The conductors of a four-pole induction rotor, 20,000 a year. They must carry the induced current with so little resistance that the motor keeps above 1,650 rpm at 0.67 N m on 60 Hz.

Datum: the rotor core's axis and end faces.
- The core is 50 mm long and 53.4 mm across. It has 18 closed slots from radius 16.5 to 26.25 mm, widening from 1.8 to 4.8 mm, twisted 15° from end to end.
- All bars must be joined at both ends of the core.
- The stator's end turns start at radius 29.5 mm and reach 18 mm past the core; keep 2 mm clear of them.
- The shaft has a 21 mm collar in front.
- The motor is sealed, so the air inside should be kept moving.

Bars in twisted, closed slots can't be pushed in, so the cage is die cast straight into the stack. Conductivity decides the metal: the melt is 99.7% rotor aluminium at 57% of copper's conductivity or better. The parts list gives A380 only for the die's data; as a melt it conducts less than half as well and would pull the speed under the limit.

A bar has about 30 mm² of section. With 18 bars and four poles the ring carries 1 / (2 sin 20°) = 1.46 times a bar's current, so it needs about 44 mm². The rings run from 30 to 52.4 mm across and are 6 mm thick, which gives about 65.

At radius 26.2 to 26.4 mm they clear the end turns by 3.1 mm. Nine blades on each ring, 8 mm high and drafted 3.5°, stir the air. They stay inside the end turns' length.

The part in build123d (millimetres):

```python
"""Cage."""

from build123d import *

STACK_L = 50
BORE_D = 54
AIR_GAP = 0.3
BARS = 18
SKEW = 15
BRIDGE = 0.45
RING_IN_R, RING_OUT_R, RING_L, STIRRERS, STIRRER_L = 15, 26.2, 6, 9, 8


def turned(*outline):
    """The body that an outline of (radius, z) or (radius, z, corner radius) sweeps about z."""
    with BuildPart() as body:
        with BuildSketch(Plane.XZ) as section:
            Polygon(*[p[:2] for p in outline], align=None)
            for r, z, corner in (p for p in outline if len(p) == 3):
                fillet(section.vertices().sort_by_distance((r, z, 0))[0], corner)
        revolve(axis=Axis.Z)
    return body.part


def rotor_bars():
    top = BORE_D / 2 - AIR_GAP - BRIDGE
    with BuildSketch() as bar:
        Polygon((RING_IN_R + 1.5, -0.9), (top, -2.4), (top, 2.4), (RING_IN_R + 1.5, 0.9), align=None)
        fillet(bar.vertices().group_by(Axis.X)[-1], 1.8)
    skewed = Solid.extrude_linear_with_rotation(bar.face(), (0, 0, 0), (0, 0, STACK_L), SKEW)
    return [place * skewed for place in PolarLocations(0, BARS)]


def end_rings():
    with BuildPart() as rings:
        add(turned((RING_IN_R, STACK_L), (RING_OUT_R + 0.2, STACK_L), (RING_OUT_R, STACK_L + RING_L, 1), (RING_IN_R + 0.5, STACK_L + RING_L, 1)))
        with BuildSketch(Plane.XY.offset(STACK_L + RING_L)):  # blades that stir the air inside
            with PolarLocations((RING_IN_R + RING_OUT_R) / 2, STIRRERS):
                RectangleRounded(7.5, 3, 1)
        extrude(amount=STIRRER_L, taper=3.5)
        mirror(about=Plane.XY.offset(STACK_L / 2))
    return rings.part


with BuildPart() as cage:
    add(end_rings())
    add(rotor_bars())

result = cage.part
```
